A pneumatic slide has a 32 mm bore with a 5 mm slit along its 656 mm barrel, and this part seals the slit from inside at 0.8 MPa, with peaks of 1.2 MPa. Measured from the bore's axis, steps under the slit lie 17 mm up and reach 4.3 mm to each side; below them, flats run down and outward to meet the bore 6.0 mm from the centre line, 12 degrees off its surface. The slit may spread slightly under pressure. A travelling carriage pulls the belt 13 mm inward through curves of 75 mm radius, which takes up 3.6 mm of length, while a 2 mm blade runs along its back. At each end it hangs, unstretched, on a 2.4 mm peg 4 mm beyond the barrel, in a pocket 10 mm long and 12.6 mm wide. We need 3,000 a year.

The belt must be soft at its edges and stiff over the slit, with one section along its whole length. That suits an extruded polyurethane profile, cut 679.0 mm long and pierced.

The web over the slit is 2.6 mm thick. Shoulders beside it bear on the barrel's steps and carry the pressure, so the lips only have to seal. Each lip thins from 0.5 mm to 0.05 mm and ends on its flat without touching a wall; if the slit spreads, it slides. The lips are drawn 0.25 mm into the flats, so they touch before air arrives.

Two ribs stand in the slit. Their beads are 0.2 mm proud of its walls and grip there, while the rest clears by 0.1 mm. The valley between them is 2.6 mm wide and guides the 2 mm blade. The 2.5 mm end holes lie 656 + 8 + 3.6 = 667.6 mm apart on the straight belt, so the dip does not stretch it.

The model, in CadQuery:

```python
"""Seal belt. Polyurethane of 55 Shore D, extruded straight; it takes its dip as it is threaded through the carriage.

Drawn in place: y runs along the barrel from its middle, the bore's axis lies at z = 26, and the carriage stands at y = 224.
"""

import math
import cadquery as cq

table_y = 224
barrel_length = 656
barrel_top = 47
barrel_end = barrel_length / 2
bore_d, bore_z = 32, 26  # sized to H9 after slitting
slit_w = 5
lip_angle, lip_wedge, lip_edge = 22, 12, 0.05  # the lips' seats leave the bore so far from the top, at so shallow an angle; a lip's thickness at its edge
lip_spring = 0.25  # by which each lip's edge is drawn into its seat, so that it lies shut before the air comes
shoulder_x = 4.45
shoulder_lean = 0.3
belt_shoulder_z = 17
belt_valley_w, belt_valley_z, belt_rib_z = 2.6, 18.6, 20
bead, bead_h, slit_play = 0.2, 1, 0.1  # on each rib, drawn into the wall of the slit, which the rest of the belt clears
belt_tail, anchor_y, anchor_d = 9.7, 4, 2.5  # the belt's end in each head cover, and the hole by which it hangs
belt_length = barrel_length + 2 * belt_tail
wave_r, wave_angle = 75, 24
wave_half = 2 * wave_r * math.sin(math.radians(wave_angle))
wave_lift = 2 * wave_r * (1 - math.cos(math.radians(wave_angle)))
ENDS = (1, -1)


def wave_height(s):
    """How far the belt has left the barrel, s from the carriage's middle."""
    if s < wave_half / 2:
        return wave_lift - wave_r + math.sqrt(wave_r**2 - s**2)
    return wave_r - math.sqrt(wave_r**2 - max(wave_half - s, 0) ** 2)


def wave_path(span, z, way):
    """The belt's run through the carriage; way -1 bends it inward."""
    def at(share):
        s = share * wave_half
        return (table_y + s, z + way * wave_height(abs(s)))
    return (
        cq.Workplane("YZ")
        .moveTo(-span / 2, z)
        .lineTo(*at(-1))
        .threePointArc(at(-0.75), at(-0.5))
        .threePointArc(at(0), at(0.5))
        .threePointArc(at(0.75), at(1))
        .lineTo(span / 2, z)
        .wire()
        .val()
    )


def lip_seat(run):
    """A point of the flat on which a lip lies, run from where it leaves the bore: (x, height above the bore's axis)."""
    turn, slope = math.radians(lip_angle), math.radians(lip_angle + lip_wedge)
    return (bore_d / 2 * math.sin(turn) - run * math.cos(slope), bore_d / 2 * math.cos(turn) + run * math.sin(slope))


def shoulder(play):
    """From the root of a lip up to the step under the slit, and along it."""
    x = shoulder_x + play
    root = lip_seat((lip_seat(0)[0] - x) / math.cos(math.radians(lip_angle + lip_wedge)))
    return [root, (x - shoulder_lean, belt_shoulder_z), (slit_w / 2 - slit_play, belt_shoulder_z)]


def belt_section():
    """Two lips that feather out, shoulders that take the pressure, and two ribs whose beads grip the slit.
    The lips are drawn free, swung up about their roots; their seats spring them back until they carry on the bore's circle."""
    root, edge = shoulder(0)[0], lip_seat(lip_edge / math.tan(math.radians(lip_wedge)))
    under_root, under_edge = [(x, math.sqrt((bore_d / 2) ** 2 - x**2)) for x, _ in (root, edge)]
    swing = math.asin(lip_spring / math.dist(root, edge))

    def swung(point):
        dx, dz = point[0] - root[0], point[1] - root[1]
        return (
            root[0] + dx * math.cos(swing) - dz * math.sin(swing),
            root[1] + dx * math.sin(swing) + dz * math.cos(swing),
        )

    lip = [swung(under_edge), swung(edge)]
    beads = [(slit_w / 2 - slit_play, belt_rib_z - bead_h), (slit_w / 2 + bead, belt_rib_z - bead_h / 2), (slit_w / 2 - slit_play, belt_rib_z)]
    valley = [(belt_valley_w / 2, belt_rib_z), (belt_valley_w / 2, belt_valley_z)]
    half = [*lip, *shoulder(0), *beads, *valley]
    return (
        cq.Workplane("XZ", origin=(0, -belt_length / 2, bore_z))
        .moveTo(-under_root[0], under_root[1])
        .threePointArc((0, bore_d / 2), under_root)
        .polyline(half + [(-x, z) for x, z in reversed(half)], includeCurrent=True)
        .close()
    )


# The dip draws each end of the straight belt in by 1.8; holes and ends are drawn where they then lie, so belt_length is the span between the ends, not the cut length
path = wave_path(belt_length, bore_z + belt_valley_z, -1)
belt = belt_section().sweep(path, transition="transformed")
result = (
    belt.copyWorkplane(cq.Workplane("XY", origin=(0, 0, barrel_top)))
    .pushPoints([(0, way * (barrel_end + anchor_y)) for way in ENDS])
    .hole(anchor_d)
)
```
